A dispenser draws reagent through a telescopic intake that hangs into the bottle. This is its fixed outer member. Depths are from the underside of the pump block, which is 34 mm above the bottle's rim.

- It hangs from a spigot 12 mm long, with a 7.15 mm barb at the end and a 6.6 mm neck behind.
- A 6 mm extension slides inside it. On the extension's top is a sealing gland 6 mm long with a 6.7 mm lip.
- The extension must draw out by 150 mm from where its gland touches the spigot, and stay sealed.
- Sliding takes an estimated 15 N at most.
- A return spout hangs beside it, its near side 5.3 mm from the intake's axis.
- The 500 mL bottle is 170 mm deep inside.
- Water, ethanol and acids up to 1.8 g/mL; no metal; steam at 121 °C.
- 5,000 a year.

The outer member is a plain length of extruded FEP tube. FEP resists the acids and the steam, and both the spigot and the gland can seal directly in its bore.

- The bore is 6.5 mm. The gland's lip is 0.2 mm larger, so it seals and also grips. The 7.15 mm barb stretches the tube by 10%, so it is pushed on warm.
- The outside is 8 mm, which leaves 1.3 mm to the return spout, and 1.0 mm where the barb swells the tube to about 8.5 mm. The 0.75 mm wall carries the sliding force easily: 15/(π × 7.25 × 0.75) = 0.9 MPa.
- The length is 170 mm: 12 mm on the spigot, 150 mm of travel, 6 mm for the gland and 2 mm to spare, so the lip is still inside when the extension is drawn right out.
- The lower end then hangs 136 mm below the rim, clear of the small bottle's floor.

The model, in CadQuery:

```python
"""Intake tube. z = 0 is its lower end, 170 mm below the pump block's underside, and z points up.
MANIFOLD_Z, INTAKE_TOP and INTAKE_END are heights above the bench on which the bottle stands."""

import cadquery as cq

MANIFOLD_Z = 222
STEM_L = 12
INTAKE_OD = 8
INTAKE_BORE = 6.5
INTAKE_END = 40
INTAKE_TOP = MANIFOLD_Z - STEM_L
d = INTAKE_OD
bore = INTAKE_BORE
length = INTAKE_TOP - INTAKE_END

result = cq.Workplane("XY").circle(d / 2).circle(bore / 2).extrude(length)
```
